- Joins the rod of an air cylinder to a clamp lever.
- Datum: the end toward the cylinder, on the rod's axis; forward is positive.
- Rod: 19.96 across up to a shoulder at 8.3, then M16 x 1.5 from 12.3 to 25.8; tightened with 35 N m and to be secured.
- An 8 mm hexagon key must reach the rod's front end during tightening.
- Lever: single eye, R17.5, gap 16.5 +0.3, on a 12 f8 pin at 46. The lever carries its own bush.
- A switch striker bolts on top with two M6 screws, 16 apart across the rod.
- At 10 bar: 1,963 N along the rod and up to 694 N across it.
- Weld spatter, no grease; 70 wide at most.
- Yearly need: 5,000.

Hub, fork and striker pad in one piece make an awkward shape to mill from bar, so it is investment-cast. Steel, because the pin bears in plain reamed holes and the rod's thread is tightened hard. It is zinc-plated.

Only the eyes are machined to the 16.6 gap. The arms behind them are cast 1 mm back on each side, clear of the cutter. The eyes are 40 over both, so the pin bears 2,082 / (12 × 23.4) = 7.4 MPa.

The gap's root is at 26, which leaves 2.5 round the R17.5 eye. The M16 thread runs right through the bridge into the gap, and the key goes in that way.

A pilot of 20, 8.3 deep, takes side load off the thread. An M4 set screw through the hub grips the rod there. The pad stands 22 above the axis and leaves 9 of thread for the M6 screws.

CAD program (build123d, mm):

```python
"""Clevis."""

import functools
import math
from build123d import *

ROD_D = 20
PIN_D = 12  # for the lever's 12 f8 pin
FORK_GAP = 16.6  # the lever needs 16.5 +0.3
FORK_W = 40
LEAD = 0.5  # lead-in chamfers
BREAK = 0.2  # broken edges
CAP_EDGE = 0.8
END_THREAD = 16
HUB_D = 33
BRIDGE_FROM, BRIDGE_TO = 13, 26
EYE_Z, EYE_R = 46, 16
EYE_RISE, EYE_BLEND = 1, 20
ARM_H, ARM_CORNER = 31, 5
CAST_EDGE, FORK_ROOT = 1, 2
PAD_TOP, PAD_W, PAD_PITCH = 22, 12, 16
PAD_Z = BRIDGE_TO - PAD_W / 2
PAD_THREAD = 6
PAD_DRILL = 5
PAD_THREAD_L, PAD_DRILL_L = 9, 11.5
HUB_SEAT_L = 8.3  # the full rod is the clevis's pilot, 20 H7/f8
HUB_CLEAR, HUB_CLEAR_L = 16.5, 2
SET_SCREW = 4
SET_SCREW_Z = 5
UP = (Align.CENTER, Align.CENTER, Align.MIN)


def radial(angle, z, r):
    """A plane r from the rod's axis that looks outward, at an angle from the top."""
    out = Vector(math.sin(math.radians(angle)), math.cos(math.radians(angle)), 0)
    return Plane(out * r + Vector(0, 0, z), x_dir=(0, 0, 1), z_dir=out)


@functools.cache
def clevis_body():
    """The clevis before its holes, with the eyes at their finished gap: two arms with raised eyes, the bridge with its pad, and the hub."""
    with BuildPart() as eyes:
        with Locations(*[radial(angle, EYE_Z, FORK_GAP / 2) for angle in (90, -90)]):
            Cylinder(EYE_R, (FORK_W - FORK_GAP) / 2, align=UP)
        fillet([e for e in eyes.edges().filter_by(GeomType.CIRCLE) if abs(e.center().X) > FORK_GAP], CAP_EDGE)
    with BuildPart() as pad:
        with BuildSketch(Plane.XZ):
            with Locations((0, PAD_Z)):
                SlotCenterToCenter(PAD_PITCH, PAD_W)
        extrude(amount=-PAD_TOP)
        fillet(pad.faces().sort_by(Axis.Y)[-1].edges(), LEAD)
    with BuildPart() as hub:
        Cylinder(HUB_D / 2, PAD_Z, align=UP)
        fillet(hub.edges().filter_by(GeomType.CIRCLE), CAST_EDGE)
    with BuildPart() as body:
        with BuildSketch(Plane.YZ) as side:
            with Locations((0, BRIDGE_FROM)):
                Rectangle(ARM_H, EYE_Z - BRIDGE_FROM, align=(Align.CENTER, Align.MIN))
            with Locations((0, EYE_Z)):
                Circle(EYE_R)
            fillet(side.vertices().group_by(Axis.Y)[1], EYE_BLEND)
            fillet(side.vertices().group_by(Axis.Y)[0], ARM_CORNER)
        extrude(amount=FORK_W / 2 - EYE_RISE, both=True)
        fillet(body.faces().filter_by(Axis.X).edges(), CAST_EDGE)
        add([pad.part, hub.part])
        fillet(body.edges(Select.NEW), CAST_EDGE)
        with BuildSketch(Plane.XZ):
            with Locations((0, BRIDGE_TO)):
                RectangleRounded(FORK_GAP + 2 * EYE_RISE, EYE_Z, FORK_ROOT, align=(Align.CENTER, Align.MIN))
        extrude(amount=ARM_H, both=True, mode=Mode.SUBTRACT)
        add(eyes.part)
        arms = body.edges().filter_by_position(Axis.Z, EYE_Z - EYE_R - LEAD, EYE_Z - EYE_R + LEAD)
        fillet([e for e in arms if math.isclose(abs(e.center().X), FORK_W / 2 - EYE_RISE)], CAP_EDGE)  # the raised eyes blend into the arms
    return body.part


with BuildPart() as clevis:
    add(clevis_body())
    with Locations(Plane.XY.reverse()):
        CounterSinkHole(ROD_D / 2, ROD_D / 2 + LEAD, HUB_SEAT_L, counter_sink_angle=90)
        Hole(HUB_CLEAR / 2, HUB_SEAT_L + HUB_CLEAR_L)
    Cylinder(END_THREAD / 2, BRIDGE_TO, align=UP, mode=Mode.SUBTRACT)
    for angle in (90, -90):
        with Locations(radial(angle, EYE_Z, FORK_W / 2)):
            CounterSinkHole(PIN_D / 2, PIN_D / 2 + BREAK, FORK_W / 2, counter_sink_angle=90)
    with Locations(radial(90, SET_SCREW_Z, HUB_D / 2)):
        Hole(SET_SCREW / 2, HUB_D / 2)
    with Locations(radial(0, PAD_Z, PAD_TOP)), GridLocations(0, PAD_PITCH, 1, 2):  # for a limit switch's striker
        CounterSinkHole(PAD_THREAD / 2, PAD_THREAD / 2 + BREAK, PAD_THREAD_L, counter_sink_angle=90)
        Hole(PAD_DRILL / 2, PAD_DRILL_L)

result = clevis.part
```
